- Holds a slide-in water and dirt module in the tail of a floor robot. The owner presses it down with a finger and pulls the module out.
- Measured from the robot's centre on the floor: x aft, z up.
- Catch on the robot's cover: 30 mm wide, lower edge at z 58, front face at x 139.05. Going in, the module moves forward under it.
- The module's top plate, z 55 to 57, has a slot from x 135.85 to 139.15, 28.6 mm wide.
- Upright grooves guide it: outer walls at y ±17.4 or more, front face near x 135.6, at least 2.2 mm wide, with stops at z 29.5.
- A spring 5.4 mm across stands at x 143 on a seat at z 23; 14 mm long it pushes with 1.6 N.
- Finger window: 30.6 mm wide, z 33.2 to 55, at the rim, x 153.
- Gaskets push the module out with 6 N; a snagged mop may add 25 N.
- 30,000 a year.

It slides up and down in plastic grooves without grease, so I mould it in acetal, in one piece: plate, hook and finger ledge.

The plate is 2 mm thick and 34.4 mm wide. Being wider than the slot, it stops against the top plate at z 55. Its foot at z 33 leaves 3.5 mm of travel down to the stops.

The hook, 28 mm wide, rises through the slot to z 60.2 and overlaps the catch by 2.2 mm. Pressed fully down, it clears the catch by 1.3 mm. Its front slopes at about 47°, so the module latches by itself when pushed in. Under 31 N the hook leans on the slot's front edge, about 2 mm below the load, so its 3 mm thickness is hardly stressed.

The ledge reaches aft to the rim, 2.2 mm thick at its root. Two short ribs below it keep the spring's end in place. The mould opens along the ledge.

The part in FreeCAD (millimetres):

```python
"""Latch."""

import math
import FreeCAD as App
import Part
from FreeCAD import Vector

WALL = 2
DRAFT = 0.6
FAR = 200  # beyond the robot
BODY_R = 153.5
KNEE_R, KNEE_Z = 152.8, 21.7
SEAM = 58  # between chassis and top cover
TANK_RIM = 55
LATCH_HALF = 15
LATCH_X = 136
LATCH_Z = 39
LATCH_SPRING_X = 143


def ledge_outline(x, inset):
    """The corners of the ledge and its ribs at x, with all sides moved in by inset."""
    side = LATCH_HALF - inset
    top = LATCH_Z + 0.1 - inset
    bottom = LATCH_Z - WALL - 0.1 + inset
    rib_bottom = LATCH_Z - WALL - 2 + inset
    rib_in, rib_out = 3.6 - 0.7 + inset, 3.6 + 0.7 - inset
    points = [
        (-side, bottom), (-rib_out, bottom), (-rib_out, rib_bottom), (-rib_in, rib_bottom), (-rib_in, bottom),
        (rib_in, bottom), (rib_in, rib_bottom), (rib_out, rib_bottom), (rib_out, bottom), (side, bottom),
        (side, top), (-side, top),
    ]
    return [Vector(x, y, z) for y, z in points]


def polygon(points):
    return Part.Face(Part.makePolygon(points + points[:1]))


def drafted(start, end):
    """A solid with flat sides between two outlines."""
    faces = [polygon(start), polygon(end)]
    for i in range(len(start)):
        faces.append(polygon([start[i - 1], start[i], end[i], end[i - 1]]))
    return Part.Solid(Part.Shell(faces))


x, half = LATCH_X, LATCH_HALF

# for the finger, with two ribs beside the spring
lean = (BODY_R - x - 1) * math.tan(math.radians(DRAFT))
ledge = drafted(ledge_outline(x + 1, 0), ledge_outline(BODY_R, lean))
flank = Part.makeCone(KNEE_R, BODY_R, SEAM - KNEE_Z, Vector(0, 0, KNEE_Z))
flank.rotate(Vector(0, 0, 0), Vector(0, 0, 1), 180)  # keeps the seam off the ledge
ledge = ledge.common(flank)
ledge = ledge.cut(Part.makeBox(FAR - LATCH_SPRING_X - 3, 2 * half, LATCH_Z - WALL - 0.1, Vector(LATCH_SPRING_X + 3, -half, 0)))

plate = Part.makeBox(2, 2 * (half + 2.2), TANK_RIM - LATCH_Z + 6, Vector(x, -half - 2.2, LATCH_Z - 6))

hook = polygon([
    Vector(px, -half + 1, pz)
    for px, pz in [(x, TANK_RIM - 1), (x + 2, TANK_RIM - 1), (x + 3, TANK_RIM), (x + 3, SEAM + 2.2), (x + 2.3, SEAM + 2.2), (x, SEAM - 0.3)]
]).extrude(Vector(0, 2 * (half - 1), 0))  # the hook

result = plate.fuse(hook).fuse(ledge).removeSplitter()
Part.show(result)
```
